- Insulates the coils from the rear end of a motor's stator, and carries the sensor board. 20,000 a year; 105 °C at most.
- Datum: the stack's end face, z = 0; 0° at the lead exit.
- Stack: 38 outside, bore 20.7. Nine teeth, 3.6 wide, at 20° and every 40°; slots from radius 11.3 to 15.4. Two 1.6 holes at radius 17.1, at 100° and 260°.
- The 20 mm rotor projects 3 beyond the stack.
- Coil ends reach z = 3.6, 2.6 above the insulator's arms, and are wound under tension.
- Board: 1 thick, front face at z = 5.6, three 1.5 holes at radius 17.1, at 0°, 120° and 240°; its edge has a notch 2.4 wide at 100°, reaching in past radius 17.1.
- End shield: face at z = 8.5, with a 2.1 hole, 3.5 deep, at radius 17.1 and 100°.
- M2 screws pass on a 34.8 circle at 60°, 180° and 300°.

One moulding can insulate, guide the wire and hold the board at a known angle. PA6-GF30 stays stiff when warm, and the V0 grade suits a part that touches the winding.

A 1 mm plate covers the yoke, with a 3.6 arm over each tooth. A wall 3.8 high at the yoke keeps the turns from slipping off. The cheeks at the bore do the same and are also 3.8 high, 0.2 above the top of the coil. At 3.4 they would end 0.2 below it, and a turn that slips over them can reach the rotor. The height still leaves 1.8 to the board. The cheeks start at radius 10.45, so the rotor passes with 0.45 to spare.

Two pegs enter the stack. Three posts seat the board at z = 5.6; their 1.4 pegs are moulded straight and then heat-staked into 2.2 heads, which saves screws near the tracks.

A longer post at 100° tapers to 2.0 and enters the end shield by 2.8, so the shield fits at one angle only. Open notches of 2.3 let the screws by.

CAD program (build123d, mm):

```python
"""Rear insulator."""

from math import cos, radians, sin
from build123d import *

REAR_SHIELD_AT = 116.5
LOCATOR_D = 2
LOCATOR_ANGLE = 100
LOCATOR_REACH = 2.8
THROUGH_PCD = 34.8
THROUGH_ANGLE = 60
THROUGH_HOLE_D = 2.3
SLOTS, LAMINATIONS, LAMINATION_T = 9, 48, 0.5
STACK_AT, STACK_L = 84, LAMINATIONS * LAMINATION_T
TOOTH_W = 3.6
SHOE_R = 11.3
YOKE_R = 15.4
TOOTH_ANGLE = 180 / SLOTS
PEG_R, PEG_ANGLE, PEG_D, PEG_L = 17.1, 100, 1.5, 2
INSULATOR_D, INSULATOR_T, INSULATOR_WALL, INSULATOR_H, CHEEK_W, CHEEK_H = 36.8, 1, 0.85, 3.8, 5.4, 3.8
BOARD_AT = 113.6
BOARD_T = 1
POST_R = 17.1
POST_D = 2.2
POST_PEG_D = 1.4
POST_HEAD_D = 2.2
POST_HEAD_H = 0.6
UP = (Align.CENTER, Align.CENTER, Align.MIN)
DOWN = (Align.CENTER, Align.CENTER, Align.MAX)


def polar(r, angle):
    return r * cos(radians(angle)), r * sin(radians(angle))


def turned(points):
    """Revolves a half section of (diameter, z) points about Z."""
    with BuildPart() as part:
        with BuildSketch(Plane.XZ):
            Polygon(*[(d / 2, z) for d, z in points], align=None)
        revolve(axis=Axis.Z)
    return part.part


def screw_notches(d):
    with BuildSketch() as notches:
        with PolarLocations(THROUGH_PCD / 2 + 2, 3, THROUGH_ANGLE):
            SlotCenterToCenter(4, d)
    return notches.sketch


def peg_places():
    return [polar(PEG_R, way * PEG_ANGLE) for way in (1, -1)]


def end_insulator(to_shield):
    """z = 0 lies on the stack; the coils are wound over its arms, between the cheeks and the wall."""
    tip = to_shield + LOCATOR_REACH
    with BuildPart() as insulator:
        with BuildSketch():
            Circle(INSULATOR_D / 2)
            RegularPolygon(YOKE_R, SLOTS, major_radius=False, mode=Mode.SUBTRACT)
            add(screw_notches(THROUGH_HOLE_D), mode=Mode.SUBTRACT)
            with PolarLocations(SHOE_R, SLOTS, TOOTH_ANGLE):
                Rectangle(YOKE_R - SHOE_R + 0.1, TOOTH_W, align=(Align.MIN, Align.CENTER))
                Rectangle(INSULATOR_WALL, CHEEK_W, align=(Align.MAX, Align.CENTER))
        extrude(amount=INSULATOR_T)
        with BuildSketch(Plane.XY.offset(INSULATOR_T)):
            RegularPolygon(YOKE_R + INSULATOR_WALL, SLOTS, major_radius=False)
        extrude(amount=INSULATOR_H - INSULATOR_T, taper=0.5)
        with BuildSketch(Plane.XY.offset(INSULATOR_T)):
            RegularPolygon(YOKE_R, SLOTS, major_radius=False)
        extrude(amount=INSULATOR_H - INSULATOR_T, taper=-0.5, mode=Mode.SUBTRACT)
        with BuildSketch(Plane.XY.offset(INSULATOR_T)):
            with PolarLocations(SHOE_R, SLOTS, TOOTH_ANGLE):
                Rectangle(INSULATOR_WALL, CHEEK_W, align=(Align.MAX, Align.CENTER))
        extrude(amount=CHEEK_H - INSULATOR_T, taper=0.5)
        with Locations(*peg_places()):
            Cone(PEG_D / 2 - 0.05, PEG_D / 2, PEG_L, align=DOWN)
        with Locations(polar(POST_R, LOCATOR_ANGLE)):
            add(turned([(0, INSULATOR_T), (POST_D, INSULATOR_T), (LOCATOR_D, to_shield), (LOCATOR_D - 0.05, tip - 0.5), (LOCATOR_D - 0.6, tip), (0, tip)]))
    return insulator.part


staked = True

seat = BOARD_AT - STACK_AT - STACK_L
spare = POST_HEAD_H * (POST_HEAD_D / POST_PEG_D) ** 2
with BuildPart() as insulator:
    add(end_insulator(REAR_SHIELD_AT - STACK_AT - STACK_L))
    with Locations((0, 0, INSULATOR_T)), PolarLocations(POST_R, 3):
        Cone(POST_D / 2, POST_D / 2 - 0.05, seat - INSULATOR_T, align=UP)
    with Locations((0, 0, seat)), PolarLocations(POST_R, 3):
        Cylinder(POST_PEG_D / 2, BOARD_T + (0 if staked else spare), align=UP)
    if staked:
        with Locations((0, 0, seat + BOARD_T)), PolarLocations(POST_R, 3):
            Cylinder(POST_HEAD_D / 2, POST_HEAD_H, align=UP)

result = insulator.part
```
